- Holds one upright motor in the arm of a small quadcopter, and is what the aircraft lands on.
- Datum: motor axis, z 0 at the ground.
- Motor: can 6.0 mm across, from z 2.3 to 14.3. Two leads leave the underside and turn out sideways. A boss 2.3 mm across stands on top.
- Arm: board from z 6 to 7.2, with a 7.6 mm bore cut by two flats 6.4 mm apart, square to x. Its ring is 9.8 mm across.
- The propeller's underside turns at z 16.
- Loads: 0.8 N mm stall torque, 0.065 N lift, and landing knocks.
- The assembly line has no liquid glue. The motor goes in from above after the holder is in the arm.
- 800,000 a year, so side actions in the mould should be avoided.

Without glue, the holder has to latch onto both board and motor. Nylon suits the springing fingers.

Two fingers rise through the bore and hook 0.4 mm over the can's edge. They are moulded leaning in, so the can spreads each tip by 0.2 mm and keeps the hook shut. The hooks sit 0.15 mm above a nominal can, so a long one still latches.

Four barbs reach 0.4 mm past the bore. Their 45° undersides draw the board down onto two posts and take up its thickness variation. The posts run down to z 0 as feet, and the gaps beside them let the leads out.

Six crush ribs, two on the posts and four in the fingers, stop the can turning. I estimate 3 N mm of grip, to be tested.

The mould's core rises between the fingers to form the hooks and outside them to form the barbs, so no slides are needed.

The part in CadQuery (millimetres):

```python
"""Motor holder."""

import math
import cadquery as cq

DRAFT = 1
PIN_DRAFT = 0.5
FRAME_Z, FRAME_T = 6, 1.2
DECK = FRAME_Z + FRAME_T
RING_BORE_R = 3.8
MOTOR_D, MOTOR_L, MOTOR_Z = 6, 12, 2.3      # coreless motor, size 0612
HOLDER_SPLIT, HOLDER_BASE, HOLDER_TOP = 3.4, 1.6, 15.4
FINGER_ANGLE, FINGER_W, FINGER_R = 52, 4.2, 3.76
HOOK_R, BARB_R, BARB_H, BARB_FROM = 2.4, 4.2, 1.7, 1.7
CATCH_PLAY = 0.15                           # under the hooks, so that they latch on a long can
BARB_WEDGE = 0.13                           # the barbs' 45 degree undersides draw even a thin board down on the posts
HOOK_Z, BARB_Z = MOTOR_Z + MOTOR_L + CATCH_PLAY, DECK - BARB_WEDGE + BARB_R - RING_BORE_R
POST_W, POST_R, LEDGE_R = 2.3, 4.2, 2.1
LUG_D, LUG_H, LUG_R, LUG_ANGLE = 1, 0.5, 3, 29      # under the collar, beside each foot
GRIP = 0.2                                  # the can spreads each finger's tip by this much, which keeps the hooks shut
CAN_RIB_R, POST_CRUSH, FINGER_CRUSH, FINGER_RIB_ANGLE, CAN_RIB_Z = 0.3, 0.08, 0.12, 25, 4.6


def both_sides(half):
    """A closed outline from its right half, which starts and ends on x = 0."""
    return [*half, *((-x, y) for x, y in half[-2:0:-1])]


def lean(height, angle=DRAFT):
    return abs(height) * math.tan(math.radians(angle))


def polar(radius, angle):
    return radius * math.cos(math.radians(angle)), radius * math.sin(math.radians(angle))


def turned(points):
    """A solid of revolution about z from (radius, z) corners."""
    return cq.Workplane("XZ").polyline(points).close().revolve(360, (0, 0, 0), (0, 1, 0))


def cone(at, d, start, end, draft):
    """A drafted pin, d across at start; it narrows toward end if the draft is positive."""
    way = cq.Vector(0, 0, math.copysign(1, end - start))
    return cq.Workplane(obj=cq.Solid.makeCone(d / 2, d / 2 - lean(end - start, draft), abs(end - start), cq.Vector(*at, start), way))


def block(length, width, start, end, draft=DRAFT):
    """A drafted block, length by width at start; it narrows toward end if the draft is positive."""
    less = lean(end - start, draft)
    return (
        cq.Workplane("XY", origin=(0, 0, start))
        .rect(length, width)
        .workplane(offset=end - start)
        .rect(length - 2 * less, width - 2 * less)
        .loft(ruled=True)
    )


def crush_rib(radius, length):
    """A round rib along z, pointed at z = 0."""
    return turned([(0, 0), (radius / 5, 0), (radius, 3 * radius), (radius, length), (0, length)])


def finger_zone():
    """The two sectors of the holder in which its fingers stand."""
    edge = 90 - FINGER_ANGLE
    half = [(0, 8), (polar(7, edge)[0], 8), polar(7, edge), polar(2, edge), polar(2, -edge), polar(7, -edge), (polar(7, edge)[0], -8), (0, -8)]
    height = HOLDER_TOP + 2
    return (
        cq.Workplane("XY", origin=(0, 0, -1))
        .polyline(both_sides(half)).close()
        .workplane(offset=height)
        .polyline(both_sides([(x and x - lean(height), y) for x, y in half])).close()
        .loft(ruled=True)
    )


def finger_bore(z):
    """The fingers as moulded: clear of the can up to the barbs, then leaning in on its top."""
    clear = 0.04
    closing = (GRIP + clear) * (z - BARB_Z) / (HOOK_Z - BARB_Z) if z > BARB_Z else -lean(BARB_Z - z, PIN_DRAFT)
    return MOTOR_D / 2 + clear - closing


r, hook, barb = MOTOR_D / 2, HOOK_Z, BARB_Z
base_r, tip_r = FINGER_R - lean(barb - HOLDER_BASE, PIN_DRAFT), FINGER_R - GRIP

fingers = turned([(finger_bore(HOLDER_BASE), HOLDER_BASE), (base_r, HOLDER_BASE), (FINGER_R, barb), (tip_r, HOLDER_TOP - 0.4),
                  (tip_r - 0.2, HOLDER_TOP), (r + 0.1, HOLDER_TOP), (HOOK_R, hook + 0.2), (HOOK_R, hook), (finger_bore(hook), hook),
                  (finger_bore(barb), barb)])
root = r + 0.6
barbs = turned([(root, barb - BARB_R + root), (BARB_R, barb), (BARB_R - 0.01, barb + 0.4), (root, barb + BARB_H), (r + 0.3, barb + BARB_H),
                (r + 0.3, barb)])
barbs = barbs.cut(block(2 * BARB_FROM, 12, barb - 1, barb + 3, -DRAFT))
fingers = fingers.union(barbs)
rib = crush_rib(CAN_RIB_R, hook - CAN_RIB_Z - 0.5)              # it runs out in the leaning bore
rib = rib.translate((r - FINGER_CRUSH + CAN_RIB_R, 0, CAN_RIB_Z))
for angle in (90 - FINGER_RIB_ANGLE, 90 + FINGER_RIB_ANGLE):
    for turn in (angle, angle + 180):
        fingers = fingers.union(rib.rotate((0, 0, 0), (0, 0, 1), turn))
shoulder = barb + BARB_H
finger_sides = (
    cq.Workplane("XZ", origin=(0, 6, 0))
    .polyline(both_sides([(0, 0), (6, 0), (6, shoulder), (FINGER_W / 2, shoulder), (FINGER_W / 2 - 0.2, HOLDER_TOP - 0.5),
                          (FINGER_W / 2 - 0.7, HOLDER_TOP + 0.1), (0, HOLDER_TOP + 0.1)]))
    .close()
    .extrude(12)
)
fingers = fingers.intersect(finger_zone()).intersect(finger_sides)

posts = turned([(LEDGE_R + 0.4, 0), (POST_R - 0.6, 0), (POST_R - 0.2, 0.5), (POST_R, HOLDER_SPLIT), (POST_R - 0.1, FRAME_Z),
                (r + 0.2, FRAME_Z), (r + 0.05, FRAME_Z - 0.4), (r + 0.01, MOTOR_Z), (LEDGE_R, MOTOR_Z), (LEDGE_R + 0.05, 0.5)])
post_sides = (
    cq.Workplane("YZ", origin=(-6, 0, 0))
    .polyline(both_sides([(0, -0.1), (POST_W / 2 - 0.45, -0.1), (POST_W / 2 - 0.05, 0.5), (POST_W / 2, HOLDER_SPLIT),
                          (POST_W / 2 - 0.05, FRAME_Z + 0.1), (0, FRAME_Z + 0.1)]))
    .close()
    .extrude(12)
)
posts = posts.intersect(post_sides)

holder = turned([(LEDGE_R + 0.3, HOLDER_BASE), (base_r - 0.1, HOLDER_BASE), (base_r - 0.02, HOLDER_SPLIT), (r + 0.04, HOLDER_SPLIT),
                 (r + 0.02, MOTOR_Z), (LEDGE_R + 0.28, MOTOR_Z)])
holder = holder.cut(finger_zone()).union(fingers).union(posts)
post_rib = (
    crush_rib(CAN_RIB_R, CAN_RIB_Z - MOTOR_Z + 0.1)
    .rotate((0, 0, 0), (1, 0, 0), 180)
    .translate((r - POST_CRUSH + CAN_RIB_R, 0, CAN_RIB_Z))
)
for turn in (0, 180):
    holder = holder.union(post_rib.rotate((0, 0, 0), (0, 0, 1), turn))
lug = cone((LUG_R, 0), LUG_D, HOLDER_BASE, HOLDER_BASE - LUG_H, 15)
for angle in (-LUG_ANGLE, LUG_ANGLE):
    for turn in (angle, angle + 180):
        holder = holder.union(lug.rotate((0, 0, 0), (0, 0, 1), turn))

result = holder
```
